Each pivot of a lifting arm's links has two sealed roller bearings, 25 × 52 × 23 mm, in a common sleeve. We need the piece that keeps their inner rings 39 mm apart. The rings are about 34 mm across at their faces, and nothing else on the bearings may be touched. Between the bearings the sleeve's bore is 46 mm. The pin, 24.98 mm across with a 1.5 mm chamfer, is pushed through last, when nobody can see or reach this piece any more. In service it stands still with the pin, and the screws in the pin's ends clamp it between the rings with up to 20 kN. Make it for 240 pivots a year.

A plain tube would do the spacing, but it would drop to the bottom of the sleeve before the pin arrives. At 32 mm outside in a 46 mm bore it would sit 7 mm low and block the pin.

So I turn a collar in the middle, 45.5 mm across and 9 mm wide. It holds the piece within 0.25 mm of centre, and the pin's chamfer finds the bore. The collar ends 15 mm short of each bearing, so it can't rub on the outer rings or seals.

The ends are 32 mm across and bear only on the inner rings. The bore is 25.2 mm, loose on the pin, since the bearings do the locating. The size to hold closely is the 39 mm length. The clamping force of 20 kN on the 216 mm² of each chamfered end is 93 MPa, so S235 tube is enough, turned one end at a time.

The part in CadQuery (millimetres):

```python
"""Bearing spacer."""

import cadquery as cq

SLEEVE_L = 91
PIVOT_BEARING = (25, 52, 23)
SPACER_D = 32
SPACER_BORE = 25.2
BEARING_SUNK = 3
SPACER_COLLAR = (45.5, 9)
BEARING_AT = SLEEVE_L / 2 - BEARING_SUNK - PIVOT_BEARING[2]                     # from the middle of a pivot to a bearing

collar, width = SPACER_COLLAR
result = (
    cq.Workplane("XY")
    .cylinder(2 * BEARING_AT, SPACER_D / 2)
    .union(cq.Workplane("XY").cylinder(width, collar / 2))
    .cut(cq.Workplane("XY").cylinder(2 * BEARING_AT, SPACER_BORE / 2))
    .faces("<Z or >Z")
    .edges()
    .chamfer(0.5)
)
```
